Oil pushed out of a brace's knee cylinder is stored under a spring-loaded piston, then returned.

All heights are from the floor of a honed 22 mm bore in aluminium:
- at rest the piston's underside stands at 3.5 mm; it rises by up to 24.8 mm;
- a light coil spring, 21 mm outside and 16.8 mm inside, stands on the piston and reaches up to a loose spacer at 35.5 mm; it is 25 mm long at rest and solid at 12.6 mm;
- a stiffer spring presses on the spacer from above;
- the light spring must never close below 14.5 mm; before that, the stiff spring must take over alone;
- spring force 92 N at rest, 283 N at the top; oil below, air above.

During filling, with the springs out, the fitter must hold the piston up from above. 200 a year.

The pressure is low, 283 N / 380 mm² = 7.4 bar, so a single O-ring seals it and acetal is strong enough. The piece is turned from bar.

The head is 7 mm long, which puts the light spring's seat at 10.5 mm. It is 21.8 mm across, 0.1 mm clear all round. The groove's root of 18.7 mm squeezes a 2 mm ring to 1.65 mm, or by 17 %.

The piece is acetal because it rubs on the bare aluminium bore at every step. With no guide band between them, an aluminium head would gall, score the bore and let oil past the ring. Acetal outgrows the bore by some 0.08 mm when 40 °C warmer, which leaves 0.12 mm of the 0.2 mm play; a head of 21.92 mm would have none left. The stem's end bears at most 283 N / 38 mm² = 7.4 MPa, which acetal stands easily.

A 9 mm stem rises 15.5 mm inside the light spring. When the spring has closed to that length, the stem meets the spacer and lifts it. The coils keep 2.9 mm before they would be solid, and the stiff spring takes over.

The stem's top has an M4 thread, 8 mm deep. A rod screwed in there holds the piston off the floor while the oil goes in.

The part in build123d (millimetres):

```python
"""Accumulator piston. z runs up the bore's axis; the bore's floor lies at z = 90.5, the piston's underside at rest at z = 94."""

from math import radians, tan
from build123d import *

CROSS_PIN_Z = 2
CROSSHEAD_W = 20
CROSSHEAD_TOP = 12.7
ROD_SHOULDER = CROSS_PIN_Z + CROSSHEAD_TOP
ROD_END_L = 6
PIVOT_D, BUSH_WALL, BUSH_L, PIN_LAND = 8, 1, 3.7, 3.5
RUN = 0.03
LAP = 0.008
PRESS = 0.03
PIN_PRESS = 0.03
CHEEK = 10.5
PIVOT_HEAD = (13, 1.5)
HOLDER_HEAD = (11.3, 2.5)
HOLDER_L = 5.5
ACC_D = 22
ACC_PLAY = 0.2  # the piston is acetal, and outgrows its aluminium bore by 0.08 when 40 degrees warmer
BORE_D = 16
SPOOL_D = 6
VALVE_D = 6
GALLERY_D = 3
ROD_D = 8
NECK_Z = 66
BODY_TOP = 149
SENSOR_Z = 123
HIGH_Z = 128.8
LOW_Z = 138
GLAND_THREAD, CAP_THREAD, CHECK_THREAD, SLEEVE_THREAD, THREAD_L = 18, 24, 8, 12, 5  # all of 1 mm pitch
GLAND_Z = NECK_Z - 4
CAP_BOSS = (10, 2.5)
PISTON_Z, PISTON_L, PISTON_D, ACC_PISTON_Z, ACC_PISTON_L, ACC_STEM = 72.9, 8.5, BORE_D - 0.2, 94, 7, 15.5
BAND_GROOVE, CUP_GROOVE = (13, PISTON_Z + 2, 2.6), (11, PISTON_Z + 6, 3.4)  # root, height and width
FILL_THREAD = (4, 8), (3.3, 11)  # takes the rod that holds the accumulator's piston 3.5 off its floor during filling
SPACER_Z = 126
SPACER_T = 1.5
SPRING_SEAT_Z = 168
CAP_TOP = 177
CHECK_SEAT_Z = 135
CHECK_TOP = 152.3
CHECK_THREAD_Z = (141, 144.5)
SPOOL_Z, SPOOL_TRAVEL, SPOOL_STOP, SPOOL_GLAND_TOP, SPOOL_STEM = 115, 4, 140, 153, 3
SPOOL_COLLAR = 5.3
GLAND_FLANGE = (10.2, 1.2)
SPOOL_NECK = 3.8
SPOOL_GROOVE = 4.5
STEM_POCKET = (4.7, 5)
ORIFICE_Z = 134.1
SLEEVE_Z, SLEEVE_ROOF, CARTRIDGE_THREAD_Z = 119.5, 141.5, (142.5, 146)
ROTOR_Z = 120
ROTOR_TOP = 148.8
ROTOR_STEM = 4
MOTOR_Z = 151
BUTTON_Z, BUTTON_TOP, BUTTON_D = SPOOL_GLAND_TOP + SPOOL_TRAVEL, 187, 10
STEM_TOP = BUTTON_Z + 6
CHECK_SEAL_Z, CARTRIDGE_SEAL_Z, SLEEVE_SEALS_Z, SPOOL_SEAL_Z, ROTOR_SEAL_Z, ACC_SEAL_Z = 145.8, 146.8, (125.2, 132.7), 144.4, 143.8, ACC_PISTON_Z + 3.5
KEY_GAP = 0.6
SWITCH_H = 1.5
CASE = (57, 87, 15)
LID = (52, 80, 5)
LID_TOP = 1.8
LID_Y = 1 - CASE[2]
CHARGER_Y = -12.2
CHARGER_T = 1
FOLLOWER_T = 4
FOLLOWER_PILOT = 1.25
FOLLOWER_PLAY = 0.15
ADJUSTER_D = 14
ANKLE_GAP = 2.5
NUT_D = 10.5
NUT_HEAD = (13.8, 2.5)
NUT_RECESS = (14, NUT_HEAD[1])
NUT_PILOT = 2.5
ANKLE_BACK = 8
MANDREL_HEAD, MANDREL_D, STACK_L, STACK_WASHER_T = (12.7, 4.5), 6, 59, 1.5
CLIP_Z = MANDREL_HEAD[1] + STACK_L + STACK_WASHER_T
MANDREL_L = CLIP_Z + 2.5
ADJUSTER_RING_Z = 11
ADJUSTER_L = {"front": 20.5, "rear": 16.5}


def steps(start, *lengths, edge=0.3):
    """A shaft's outside from z = start: (diameter, end z) in turn, with both ends chamfered."""
    points, z = [], start
    for d, end in lengths:
        points += [(d, z), (d, end)]
        z = end
    (d0, z0), (d1, z1) = points[0], points[-1]
    return [(d0 - 2 * edge, z0), (d0, z0 + edge), *points[1:-1], (d1, z1 - edge), (d1 - 2 * edge, z1)]


def ring_groove(land, root, z, width=2):
    """Two steps of a shaft: its land as far as a groove at z, and that groove."""
    return (land, z - width / 2), (root, z + width / 2)


PROFILES = {
    "pivot bush": steps(0, (PIVOT_D + 2 * BUSH_WALL + PRESS, BUSH_L)),
    "pivot pin": steps(-2 * CHEEK - 0.05, (PIVOT_D - RUN, 0), PIVOT_HEAD),
    **{name: steps(0, (PIVOT_D + PIN_PRESS, PIN_LAND), (PIVOT_D - RUN, length), edge=0.5)
       for name, length in (("crank pin", 2 * CHEEK), ("cross pin", CROSSHEAD_W))},
    "magnet holder": steps(-HOLDER_L, (5, -1.3), (3.8, 0), HOLDER_HEAD),
    "follower nut": steps(-FOLLOWER_T - FOLLOWER_PILOT - FOLLOWER_PLAY, (PIVOT_D - RUN, 0), NUT_HEAD),
    "bearing nut": steps(NUT_RECESS[1] - ANKLE_BACK - ANKLE_GAP - NUT_PILOT, (NUT_D - RUN, 0), NUT_HEAD),
    "piston rod": steps(ROD_SHOULDER - ROD_END_L, (5, ROD_SHOULDER - 1.5), (3.8, ROD_SHOULDER), (ROD_D - RUN, PISTON_Z),
                        *ring_groove(PISTON_D, *BAND_GROOVE), *ring_groove(PISTON_D, *CUP_GROOVE), (PISTON_D, PISTON_Z + PISTON_L)),
    "gland": steps(GLAND_Z, (21.6, NECK_Z), (GLAND_THREAD - 1.4, NECK_Z + 1.5), (GLAND_THREAD, NECK_Z + THREAD_L), edge=0.6),
    "accumulator piston": steps(ACC_PISTON_Z, *ring_groove(ACC_D - ACC_PLAY, ACC_D - 3.3, ACC_SEAL_Z, 2.7),
                                (ACC_D - ACC_PLAY, ACC_PISTON_Z + ACC_PISTON_L), (9, ACC_PISTON_Z + ACC_PISTON_L + ACC_STEM), edge=0.5),
    "spacer": steps(SPACER_Z, (20.2, SPACER_Z + SPACER_T), (14.6, SPACER_Z + 5), edge=0.2),
    "spring seat": steps(SPRING_SEAT_Z - 3, (14.4, SPRING_SEAT_Z), (20.2, SPRING_SEAT_Z + 2)),
    "spring cap": steps(BODY_TOP - THREAD_L, (CAP_THREAD, BODY_TOP - 1.5), (CAP_THREAD - 1.4, BODY_TOP), (CAP_THREAD + 1, CAP_TOP),
                        (CAP_BOSS[0], CAP_TOP + CAP_BOSS[1]), edge=0.6),
    "check seat": steps(CHECK_SEAT_Z, (6.7, CHECK_SEAT_Z + 1.3), (5.5, CHECK_THREAD_Z[0]), (CHECK_THREAD, CHECK_THREAD_Z[1]), (6.6, CHECK_SEAL_Z + 1.2),
                        (8.9, BODY_TOP + 0.3), (11.5, CHECK_TOP)),
    "spool": steps(SPOOL_Z, (SPOOL_D - LAP, SENSOR_Z - 3), (SPOOL_NECK, HIGH_Z + GALLERY_D / 2), *ring_groove(SPOOL_D - LAP, SPOOL_GROOVE, ORIFICE_Z),
                   *ring_groove(SPOOL_D - LAP, SPOOL_NECK, LOW_Z, 1.6), (SPOOL_COLLAR, SPOOL_STOP), (STEM_POCKET[0] - 0.2, SPOOL_SEAL_Z - 0.7),
                   (SPOOL_STEM - 2 * RUN, BUTTON_Z), (1.9, BUTTON_Z + 1.2), (2.5, STEM_TOP)),
    "spool gland": steps(SPOOL_STOP, (6.7, CARTRIDGE_THREAD_Z[0]), *ring_groove(CHECK_THREAD, 6.7, CARTRIDGE_SEAL_Z, 1.6), (8.25, BODY_TOP),
                         (GLAND_FLANGE[0], SPOOL_GLAND_TOP)),
    "sleeve": steps(SLEEVE_Z, *ring_groove(9.45, 7.9, SLEEVE_SEALS_Z[0], 1.4), *ring_groove(9.45, 8.2, HIGH_Z, GALLERY_D),
                    *ring_groove(9.95, 8.4, SLEEVE_SEALS_Z[1], 1.4), (9.95, LOW_Z - 2.5), (8.6, CARTRIDGE_THREAD_Z[0]),
                    *ring_groove(SLEEVE_THREAD, 10.6, CARTRIDGE_SEAL_Z, 1.6), (12.15, BODY_TOP), (14.6, MOTOR_Z)),
    "rotor": steps(ROTOR_Z, *ring_groove(VALVE_D - LAP, 4.4, LOW_Z, 3.2), (VALVE_D - LAP, SLEEVE_ROOF - 0.1),
                   *ring_groove(ROTOR_STEM - 0.12, 2.3, ROTOR_SEAL_Z, 1.4), (ROTOR_STEM - 0.12, ROTOR_TOP), edge=0.2),
    "button": steps(BUTTON_Z, (6, BUTTON_TOP - 3), (BUTTON_D, BUTTON_TOP), edge=0.6),
    "test button": steps(CHARGER_T + SWITCH_H + KEY_GAP - CHARGER_Y, (7, LID[2] - LID_Y - LID_TOP), (3.9, LID[2] - LID_Y + 1.2)),
    "ferrule": steps(-4.5, (6, 0), (5, 5.5)),
    "mandrel": steps(0, MANDREL_HEAD, (MANDREL_D, CLIP_Z), (4, CLIP_Z + 0.75), (MANDREL_D, MANDREL_L)),
    "stack washer": steps(0, (12.6, STACK_WASHER_T), edge=0.2),
    **{f"{name} adjuster": steps(0, *ring_groove(ADJUSTER_D, 11.4, ADJUSTER_RING_Z), (ADJUSTER_D, length), edge=0.7)
       for name, length in ADJUSTER_L.items()},
}
OUT = Rot(90, 0, 0)
CUT = Mode.SUBTRACT


def outline(*corners, grow=0):
    """A sketch through corners (u, v) or (u, v, radius)."""
    with BuildSketch() as sketch:
        Polygon(*[corner[:2] for corner in corners], align=None)
        for u, v, radius in (corner for corner in corners if len(corner) == 3):
            fillet(sketch.vertices().sort_by_distance((u, v, 0))[0], radius)
        if grow:
            offset(amount=grow)
    return sketch.sketch


def spun(*points, mode=Mode.ADD, frame=Location()):
    """Revolves a closed profile of (diameter, z) about the frame's z."""
    revolve(frame * OUT * outline(*[(d / 2, z) for d, z in points]), Axis(frame), mode=mode)


def turned(profile, bore=0):
    spun((bore, profile[0][1]), *profile, (bore, profile[-1][1]))


def drilled(frame, *sizes, point=140):
    """A stepped hole down the frame's -z: (diameter, depth) in turn; the last ends in the drill's point."""
    points, z = [(0, 0)], 0
    for d, depth in sizes:
        points += [(d, z), (d, -depth)]
        z = -depth
    spun(*points, (0, z - d / 2 / tan(radians(point / 2))), mode=CUT, frame=frame)


with BuildPart() as piston:
    turned(PROFILES["accumulator piston"])
    drilled(Pos(0, 0, ACC_PISTON_Z + ACC_PISTON_L + ACC_STEM), *FILL_THREAD)

result = piston.part
```
